Design the underside skin of the drone's right wing. Datum is the wing joint's centreline at the root: x aft, y outboard. The panel is 1,090 mm long with a straight trailing edge at x 150, raked 10 mm aft at the tip. The chord is 221 mm at the root, 206 at y 545 and 144 at y 930. The underside is up to 8.9 mm deep and meets the upper skin on the chord plane.

Webs and ribs support it about every 25 mm. Flap and aileron hinge at x 106, from the root to y 930. Two servos go in from below, 46 by 35 mm over their ears, centred at x 45, y 156.5 and 399.5; each has an arm and rod end reaching 5.5 mm further outboard. A lock screw at x −48, y 11.3 is turned with a key. At 5 g the wing carries 131 N on 0.205 m². The shop lays no cloth. 60 a year.

Spars and webs carry the bending, so this skin holds the air's shape and closes the box. Taking all the lift as pressure on it, 131 / 0.205 = 640 Pa. On a 25 mm strip of 0.5 mm ASA that bends it by about 0.14 mm at 1.2 MPa, so 0.5 mm is enough and weighs under 100 g.

The shape is shallow, 9 mm over a metre, and forms in one pull. I use a hollow tool, so the outside is the accurate face. The router then trims it.

The rear edge is cut at x 105.5, half a millimetre ahead of the hinge, as far as y 931. Each servo gets an opening of 52 by 49 mm with 3 mm corners, centred 4.5 mm outboard of the case so that the arm passes too. A 5.5 mm hole admits the lock screw's key.

The part in CadQuery (millimetres):

```python
"""Right lower skin."""

import math
import cadquery as cq

SKIN = 0.5
SEAM = 0.09
PANEL, ROOT_CHORD, ROOT_Y, WING_TAIL = 1090, 221, 61, 150  # the trailing edge lies WING_TAIL behind the joiner
TIP_RAKE = 10
CREST, EDGE = 0.32, 0.55  # thickest at this share of the chord; half the trailing edge
UPPER = (0.132, 0.34)
LOWER = (0.073, 0.47)
HINGE_X = 106
HINGE_GAP = 0.5
AILERON_SPAN = (406.5, 930)
FLAP_HORN_Y = 177
AILERON_HORN_Y = 420
LOCK_STUD = (-48, 4.5)
STUD_GROOVE = (22, 1, 1.2)
LOCK_OFFSET = 0.3
CHEEK_Y = 50
SERVO_MID = -20.5
SERVO_BAY = (46, 4.5, 52, 49)


def steps(first, last, count):
    return [first + (last - first) * k / count for k in range(count + 1)]


def rise(ahead, chord, flank):
    """Height of a skin over the chord, that far ahead of the trailing edge: a flat wedge, a curve up to the crest, an elliptic nose."""
    slope, share = flank
    rear = (1 - CREST) * chord
    if ahead > rear:
        return rise(rear, chord, flank) * math.sqrt(1 - ((ahead - rear) / (chord - rear)) ** 2)
    return EDGE + slope * (ahead - max(ahead - rear * (1 - share), 0) ** 2 / (2 * share * rear))


def aerofoil(y, tail, chord, flanks, inset=0):
    rear, sides = (1 - CREST) * chord, []
    for sign, flank in zip((1, -1), flanks):
        high = rise(rear, chord, flank) - inset
        nose = [(tail - rear - (chord - rear - inset) * math.cos(a), sign * high * math.sin(a)) for a in steps(0, math.pi / 2, 8)]
        back = [(tail - s + (0 if s else abs(inset)), sign * max(rise(s, chord, flank) - inset, 0.15)) for s in steps(0, rear, 10)[:-1]]
        sides.append(nose + back[::-1])
    points = [cq.Vector(x, y, z) for x, z in sides[0][::-1] + sides[1][1:]]
    return cq.Wire.assembleEdges([
        cq.Edge.makeSpline(points, parameters=[float(k) for k in range(len(points))]),
        cq.Edge.makeLine(points[-1], points[0]),
    ])


def wing_chord(y):
    return ROOT_CHORD * (1 - (max(y, 0) / (PANEL + 3)) ** 2.6) ** 0.4


def wing_tail(y):
    return WING_TAIL + TIP_RAKE * (max(y - AILERON_SPAN[1], 0) / (PANEL - AILERON_SPAN[1])) ** 2


def wing_section(y, inset=0):
    return aerofoil(y, wing_tail(y), wing_chord(y), (UPPER, LOWER), inset)


def wing_body(inset=0):
    stations = [(PANEL + 5) * math.sin(a) / math.sin(1.5) - 5 - inset for a in steps(0, 1.5, 20)]
    return cq.Workplane(obj=cq.Solid.makeLoft([wing_section(y, inset) for y in stations]))


LOCK_Y = CHEEK_Y + STUD_GROOVE[0] + LOCK_OFFSET - ROOT_Y

lower_half = (
    cq.Workplane("XY")
    .box(300, PANEL + 10 - 2 * SEAM, 30 - SEAM, centered=False)
    .translate((-100, 2 * SEAM, -30))
)
blank = wing_body().intersect(lower_half).cut(wing_body(SKIN))

# What is cut out of the lower skin, in plan
end = AILERON_SPAN[1] + 1
flap_opening = (
    cq.Workplane("XY")
    .center(HINGE_X - HINGE_GAP + 28, end / 2 - 4)
    .rect(56, end + 8)
    .extrude(-30)
    .edges("|Z")
    .fillet(1.6)
)
servo_bays = (
    cq.Workplane("XY")
    .pushPoints([(SERVO_BAY[0], y + SERVO_MID + SERVO_BAY[1]) for y in (FLAP_HORN_Y, AILERON_HORN_Y)])
    .rect(*SERVO_BAY[2:])
    .extrude(-30)
    .edges("|Z")
    .fillet(3)
)
key_hole = cq.Workplane("XY").center(LOCK_STUD[0], LOCK_Y).circle(2.75).extrude(-30)  # for the lock screw's key

result = blank.cut(flap_opening).cut(servo_bays).cut(key_hole)
```
